Two of these sit on the front cross shaft of a mower's deck lift, one per side, and pull the tie rods that work the rear cranks; that makes 400 a year. From the axis of the 28 mm shaft, the rod's 10 mm pin lies at 90 mm; the rod stays level and runs rearward, and the lever swings from 30 to 149 degrees above the rearward horizontal. The rod's fork has a slot 10 mm wide that ends 40 mm from the pin in a crown 20 mm high, and a jammed deck puts 1.3 kN on the rod at mid-swing and 1.6 kN at the raised end, or twice that if one side takes it all.

The lever has to swing inside the fork, and this sets its shape. At 149 degrees it lies only 31 degrees from the rod, and a lever tapering evenly from boss to tip would strike the fork's crown. I use a parallel neck 21 mm wide, which passes the crown with about 1.5 mm.

The plate is 7.94 mm, for 1 mm of play at either side in the slot. It is laser-cut from S355 and welded to the shaft. At mid-swing 1.3 kN acts square to the lever, 72 mm from where the neck leaves the boss: 94 N·m on 584 mm³ is 160 N/mm², against a yield of 355. A jam on one side alone doubles this to 320 N/mm², 10% under the yield, and this sets the neck's width: one of 18 mm would pass the crown more freely, but would see 430 N/mm², 21% over the yield, and bend.

The boss is 42 mm across, which leaves a 7 mm ring round the 28.2 mm hole for the weld. The tip has a radius of 11 mm round a 10.25 mm hole.

The part in build123d (millimetres):

```python
"""Tie lever."""

from math import asin, atan2, cos, degrees, dist, radians, sin
from build123d import *

T_ARM = 7.94
ARM = 137
ARM_TIP = 13
ARM_BOSS = 21
LEVER = 90
LEVER_TIP = 11
LEVER_NECK = 21
FORK_PIN = 10
PIN_PLAY = 0.25
LIFT_SHAFT_D = 28


def polar(r, angle, centre=(0, 0)):
    return centre[0] + r * cos(radians(angle)), centre[1] + r * sin(radians(angle))


def heading(a, b):
    return degrees(atan2(b[1] - a[1], b[0] - a[0]))


def spans(wheels):
    """The straight runs of a belt that goes anticlockwise round wheels (centre, radius); a negative radius is a back-side idler."""
    runs = []
    for (a, ra), (b, rb) in zip(wheels, wheels[1:] + wheels[:1]):
        way = heading(a, b) + degrees(asin((ra - rb) / dist(a, b)))
        runs.append((polar(ra, way - 90, a), polar(rb, way - 90, b), way))
    return runs


def belt_line(wheels, grow=0):
    wheels = [(centre, r + grow) for centre, r in wheels]
    runs = spans(wheels)
    with BuildLine() as line:
        for (start, end, way), (after, _, next_way), (centre, r) in zip(runs, runs[1:] + runs[:1], wheels[1:] + wheels[:1]):
            turn = (next_way - way) % 360 - 360 * (r < 0)
            Line(start, end)
            ThreePointArc(end, polar(r, way + turn / 2 - 90, centre), after)
    return line.wire()


def lever_outline(length, boss, tip, turn=0):
    """A lever that tapers from its boss to its tip."""
    return Face(belt_line([((0, 0), boss), (polar(length, turn), tip)]))


t = T_ARM
arms = [(LEVER, 0, FORK_PIN)]

with BuildPart() as plate:
    with BuildSketch():
        Circle(ARM_BOSS)
        for length, turn, _ in arms:
            if length == LEVER:
                Rectangle(length, LEVER_NECK, turn, align=(Align.MIN, Align.CENTER))
                with Locations(polar(length, turn)):
                    Circle(LEVER_TIP)
            else:
                add(lever_outline(length, ARM_BOSS, ARM_TIP if length == ARM else LEVER_TIP, turn))
    extrude(amount=t)
    Hole(LIFT_SHAFT_D / 2 + 0.1)
    for length, turn, pin in arms:
        with Locations(polar(length, turn)):
            Hole((pin + PIN_PLAY) / 2)

result = plate.part
```
